Users of an air cylinder want to clip on 4 mm round magnetic switches and slide them along to set a position. The part that holds them lies on a flat face of the aluminium barrel, 24.5 mm wide and 59 mm long, 16 mm from the cylinder's axis. The switches respond to a ring magnet inside, so they should lie as near the barrel as possible.

Two M2 countersunk screws, 4 mm long with 4.48 mm heads, hold it, in tapped holes 5.1 mm and 53.9 mm from the barrel's front end. The wall is 3 mm thick there, and the tips must not come through it. Nothing may stand more than 10 mm off the face. The only load is a tug on a switch lead. Indoor use, 20,000 a year.

One constant section does the job, so this is an extrusion in 6063, 8 mm wide and 6 mm high, sawn to 55 mm and clear anodised. That leaves 2 mm free at each end of the barrel.

The slot is a 4.3 mm circle open at the top through a 3 mm mouth. A 4 mm switch slides in from the end and can't fall out through the mouth. The floor is only 1.5 mm thick, which puts the switch about 19.7 mm from the cylinder's axis.

That floor must also hide the screws. Their countersinks are 4.6 mm across, so the heads lie just below it and a switch slides over them. The heads are wider than the mouth, so a 5.2 mm hole above each screw lets it through the lips. The screws then reach 2.56 mm into the 3 mm wall.

The part in CadQuery (millimetres):

```python
"""Switch rail. Carries the user's position switches. Origin: middle of the underside's front edge."""

import math

import cadquery as cq

STROKE = 20
TUBE_L = 39 + STROKE
RAIL_Y = 2
RAIL_L = TUBE_L - 2 * RAIL_Y
RAIL_W = 8
RAIL_H = 6
RAIL_FLOOR = 1.5
RAIL_SLOT_D = 4.3
RAIL_MOUTH = 3
RAIL_R = 0.4
RAIL_SCREW_Y = 5.1  # from each end of the tube: outside the gaskets, so the holes carry no air
RAIL_SCREW_YS = (RAIL_SCREW_Y, TUBE_L - RAIL_SCREW_Y)
RAIL_HOLE_D = 2.2
RAIL_SINK_D = 4.6
RAIL_PASS_D = 5.2  # lets the head through the lips


def rail_section():
    """x across the rail, y up from its underside."""
    lip_y = RAIL_FLOOR + RAIL_SLOT_D / 2 + math.sqrt(RAIL_SLOT_D**2 - RAIL_MOUTH**2) / 2
    return (
        cq.Workplane("XZ")
        .moveTo(-RAIL_W / 2, 0)
        .lineTo(RAIL_W / 2, 0)
        .lineTo(RAIL_W / 2, RAIL_H)
        .lineTo(RAIL_MOUTH / 2, RAIL_H)
        .lineTo(RAIL_MOUTH / 2, lip_y)
        .threePointArc((0, RAIL_FLOOR), (-RAIL_MOUTH / 2, lip_y))
        .lineTo(-RAIL_MOUTH / 2, RAIL_H)
        .lineTo(-RAIL_W / 2, RAIL_H)
        .close()
    )


screws = [(0, y - RAIL_Y) for y in RAIL_SCREW_YS]

rail = rail_section().extrude(-RAIL_L).edges("|Y").fillet(RAIL_R)
rail = (
    rail.copyWorkplane(cq.Workplane("XY", origin=(0, 0, RAIL_FLOOR)))
    .pushPoints(screws)
    .cskHole(RAIL_HOLE_D, RAIL_SINK_D, 90)
)
passes = (
    cq.Workplane("XY", origin=(0, 0, RAIL_FLOOR))
    .pushPoints(screws)
    .circle(RAIL_PASS_D / 2)
    .extrude(RAIL_H)
)

result = rail.cut(passes)
```
